Joins the push handle of a 92 kg robot to the plate on top of its body, at the left end of the grip. Datum: where the upright axis of the robot's head crosses the plane of the plate's upper face; x to the right, y to the rear, z up, in mm.
- Plate: 6.35 thick, with 6.6 holes for screws from below at (−154, 126) and (−154, 141).
- Grip: a round bar along x, 22.2 in diameter, with its axis at y = 224, z = 5.5. Its shoulder stands at x = −140. Beyond that a spigot, 11.92 in diameter and 14 long, is to be bonded in.
- Body: its wall runs round the plate. Under the arm its rim lies 0.4 below the plate's upper face and reaches back to about y = 160. From there its outside slopes down to about y = 175 at z = −20.
- Console: its flat back stands in front of the arm and leans to the rear, from y = 108 at z = 0 to y = 116 at z = 17.5.
- Load: a 200 N push forward on the grip. Near this end, nearly all of it comes here. A third of the way along, 150 N comes here, with 8 N m about the vertical.
- No screw may show from above, and the part is wiped with disinfectant.
- 120 a year.

The push lies only 5.5 mm above the plate. The larger moment is the grip's 8 N m about the vertical, plus 150 N at the 14 mm from the shoulder to the arm's middle. Over a section 28 mm wide and 17.5 mm high that is about 4 MPa. The threads and the grip's socket set the size, not the stress.

I mill it from 6061-T6 bar, 28 mm wide, and coat it white. One outline cut from the side gives the whole profile, from y = 119 to 237 mm. The top is flat at 17.5 mm. Behind the plate the underside drops to z = −20 mm behind the body, about 4 mm clear of its slope, and then rises again to the rear end. The front end stops 4 mm short of the console.

The socket is 12 mm in diameter and 16 mm deep, so the 14 mm spigot meets its shoulder before the bottom and the adhesive has room. At least 5.5 mm of metal is left round it, at the lead-in of its mouth.

Two M6 threads, 11.5 mm deep, enter from below. Their drilled holes stop 3 mm short of the top, which stays closed and easy to wipe.

The part in OpenSCAD (millimetres):

```openscad
// Left handle arm.

$fn = 96;
eps = 0.01;

PITCH = 1;  // M6, ISO coarse; a tapped hole is drawn at the screw's diameter
LEAD_IN = 0.5;

GRIP_HALF = 140;
GRIP_AT = [224, 5.5];
SPIGOT_D = 12;
SPIGOT_L = 14;
HANDLE_ARM_W = 28;
HANDLE_THREAD = 11.5;
HANDLE_ARM = [[119, 0], [166, 0, 9], [181, -20, 3], [237, -5, 4], [237, 17.5, 4], [119, 17.5, 3]];  // [y, z over the plate]
HANDLE_HOLES = [for (y = [126, 141]) [GRIP_HALF + HANDLE_ARM_W / 2, y]];

function xy(p) = [p[0], p[1]];
function unit(v) = v / norm(v);

// The arc of radius r at corner c, between its neighbours.
function rounded(before, c, after, r) =
    let (
        a = unit(before - c),
        b = unit(after - c),
        half = acos(a * b) / 2,
        centre = c + unit(a + b) * r / sin(half),
        start = c + a * r / tan(half) - centre,
        from = atan2(start[1], start[0]),
        turn = sign(b[0] * a[1] - b[1] * a[0]) * (180 - 2 * half),
        steps = ceil($fn * abs(turn) / 360)
    )
    [for (i = [0 : steps]) centre + r * [cos(from + turn * i / steps), sin(from + turn * i / steps)]];

// The face inside these corners; a third number rounds its corner.
module outline(points) {
    n = len(points);
    polygon([
        for (k = [0 : n - 1])
            let (p = points[k])
            each len(p) > 2
                ? rounded(xy(points[(k + n - 1) % n]), xy(p), xy(points[(k + 1) % n]), p[2])
                : [p]
    ]);
}

module hole(d, depth) {
    translate([0, 0, -depth])
        cylinder(d = d, h = depth + eps);
}

// Reamed hole with a lead-in.
module seat(d, depth) {
    hole(d, depth);
    translate([0, 0, -LEAD_IN])
        cylinder(r1 = d / 2, r2 = d / 2 + LEAD_IN + eps, h = LEAD_IN + eps);
}

// Blind thread, drilled three pitches deeper.
module tapped(d, depth) {
    hole(d, depth);
    hole(d - PITCH, depth + 3 * PITCH);
}

module right_handle_arm() {
    difference() {
        translate([GRIP_HALF, 0, 0])
            rotate([90, 0, 90])
                linear_extrude(HANDLE_ARM_W)
                    outline(HANDLE_ARM);

        for (p = HANDLE_HOLES)
            translate([p[0], p[1], 0])
                rotate([180, 0, 0])
                    tapped(6, HANDLE_THREAD);

        translate([GRIP_HALF, GRIP_AT[0], GRIP_AT[1]])
            rotate([0, -90, 0])
                seat(SPIGOT_D, SPIGOT_L + 2);
    }
}

mirror([1, 0, 0])
    right_handle_arm();
```
